When a wafer breaks in a spin rinse dryer, its pieces wash into the drain box. A screen there must keep them from the resistivity probe and the drain.

- It hangs from the box's polypropylene lid, whose underside is 96 mm above the floor. The lid has a groove 3 mm wide and 2 mm deep, straight over 80 mm.
- The box is 108 mm wide inside, with a 6 mm radius in the floor corners.
- The screen is lifted out with the lid for cleaning, through a hatch 108 × 60 mm.
- The probe begins 8.6 mm behind it.
- Water passes at 6.4 l/min, in a pool 24 mm deep. Up to 150 l/min of nitrogen passes above the water.
- It meets waste water with traces of dilute peroxide.
- 200 a year are made.

One plate has to let water through below and gas above, whatever the pool's level, so its slots stand upright. There are 32, each 38 × 3 mm, in two rows of 16 with 3 mm bars between them.

In a 24 mm pool about 920 mm² of slot is under water: 107 cm³/s / 9.2 cm² = 12 cm/s. The rest, about 2,670 mm², passes the nitrogen at 2,500 / 26.7 = 94 cm/s. Neither builds up a noticeable pressure. A piece that arrives flat against the slots is stopped if it is broader than 3 mm; a sliver that comes edge-on can still slip through.

The plate is 107 mm wide and 95.6 mm high, with 6 mm radii at its lower corners. That leaves 0.5 mm at each side and 0.4 mm over the floor, so it lifts out freely. A gap of 1 mm would be too much: a 150 mm wafer is only about 0.7 mm thick, so a piece that lies on the floor could slide under the plate to the probe. Welded boxes differ by more than the gap can spare, so the depth from the lid's underside to the floor is measured on each box before its plate is routed, and the plate's height is set to 0.4 mm less, which is 95.6 mm for a depth of 96 mm. That leaves 0.3 to 0.5 mm over the floor, and each lid stays with its box.

I rout it from 3 mm polypropylene. A tenon 80 mm long enters the lid's groove and is welded there.

The model, in CadQuery:

```python
"""Screen. Hangs from the lid and holds back pieces of broken wafers."""

import cadquery as cq

PLATE = 12
DADO = 2
BOX_W = 120
BOX_H = 90
BOX_WALL = 6
LID_GASKET_T = 2
BOX_TOP_T = PLATE - DADO
SCREEN_T = 3
SCREEN_GAP = 0.4  # over the floor, less than a wafer's 0.7; the lower edge is routed this much short of the depth measured on each box
SCREEN_SLOT, SCREEN_PITCH, SCREEN_SLOTS, SCREEN_PLAY, SCREEN_TENON = (38, 3), (6, 42), (16, 2), 0.5, 80


def symmetric(*side):
    """An outline of that side and its mirror image."""
    return cq.Workplane("XY").polyline([*side, *[(-x, y) for x, y in side[::-1]]]).close()


half, drop = BOX_W / 2 - BOX_WALL - SCREEN_PLAY, BOX_H + BOX_TOP_T + LID_GASKET_T - BOX_WALL - SCREEN_GAP
plate = (
    symmetric((half, -drop), (half, 0), (SCREEN_TENON / 2, 0), (SCREEN_TENON / 2, DADO))
    .extrude(SCREEN_T)
    .edges("|Z")
    .edges("<Y")
    .fillet(BOX_WALL)
)
slots = (
    cq.Workplane("XY", origin=(0, -drop / 2 - 3.7, 0))
    .rarray(*SCREEN_PITCH, *SCREEN_SLOTS)
    .slot2D(*SCREEN_SLOT, angle=90)
    .extrude(SCREEN_T)
)

result = plate.cut(slots)
```
